On a grinding machine, a hand lever locks the feed screw of the work slide so that it can't creep while grinding. This part turns the lever's swing into a clamping force.
- The feed screw carries a disc 73 mm across and 6 thick. It must be pulled forward against its seat in a cast end cap.
- Datum: the cap's front face. The disc lies 16 to 22 behind it.
- The lock's axis is 47 below the feed screw's. Here the cap has an M20 x 1.5 thread 16 long, then a pocket 32 across that is open at the cap's back, 31 behind the face.
- The lever has a shank 10.03 across and 15 long, which is pressed into this part, and a grip 25 thick. It swings about 90 degrees in front of the cap. Released, it rests against the feed screw's bearing boss, which is about 73 across and stands 30 proud of the cap; tight, it stands 25 degrees short of straight down.
- A hand pulls 100 N at 160 from the axis.
- Coolant mist; 30 a year.

The disc has to be pulled toward the operator, so the screw has its head at the back and goes into the cap from behind. Its front end is 18 across, which passes through the M20 x 1.5 thread.

The disc's rim starts 47 - 36.5 = 10.5 mm from the lock's axis. A head of 30 therefore overlaps it by 4.5, and still turns freely in the 32 pocket. Behind the thread a neck of 17, 7 long, leaves the rim 2 mm of room.

A quarter turn moves the head 1.5 / 4 = 0.38 mm, enough to free the disc. The hand gives 16 N m, so the pull is about 16 / (0.2 x 0.020) = 4 kN. It acts some 13 mm off centre: 52 N m on the neck's 482 mm³, plus tension, is about 125 MPa. Turned 42CrMo4 carries that easily.

The lever's reamed cross hole lies 15 in front of the cap, so the 25 grip clears it by 2.5. A milled flat seats the lever's shoulder.

Nothing ties a cross hole drilled beforehand to the start of the thread. The tight lever might then point anywhere in the turn, and the bearing boss bars some 130 degrees of it. Hole and flat are therefore made last. Each screw is first tightened with 16 N m in its own cap against the fitted disc, and marked 25 degrees short of straight down. Both are then made at that mark, and the screw stays with its cap.

The finished end stands 26 in front of the cap, 4 less than the boss, and only 47 - 36.5 - 9 = 1.5 from its side, which leaves a clamp no room. So the blank is 20 longer in front: a clamp turns it by the 16 that stand beyond the boss, and the end is cut to length after marking.

CAD program (FreeCAD, mm):

```python
"""Lock screw. z points at the operator; z = 0 is the axis of the lever's hole, 15 in front of the cap's front face."""

import FreeCAD as App
import Part
from FreeCAD import Vector

# its head draws the brake disc against the end cap
edge = 0.5
profile = [
    (0, -43),
    (15 - edge, -43),
    (15, -43 + edge),
    (15, -37),
    (8.5, -37),
    (8.5, -30),
    (10, -30),
    (10, -10),
    (9, -10),
    (9, 11 - edge),
    (9 - edge, 11),
    (0, 11),
    (0, -43),
]
outline = Part.makePolygon([Vector(r, 0, z) for r, z in profile])
screw = Part.Face(outline).revolve(Vector(0, 0, 0), Vector(0, 0, 1), 360)

# made last, at the angle marked with the screw tight in its own cap
flat = Part.makeBox(2, 20, 21, Vector(8, -10, -9))
bore = Part.makeCylinder(10 / 2, 20, Vector(-10, 0, 0), Vector(1, 0, 0))
screw = screw.cut(flat).cut(bore)

result = screw
Part.show(result)
```
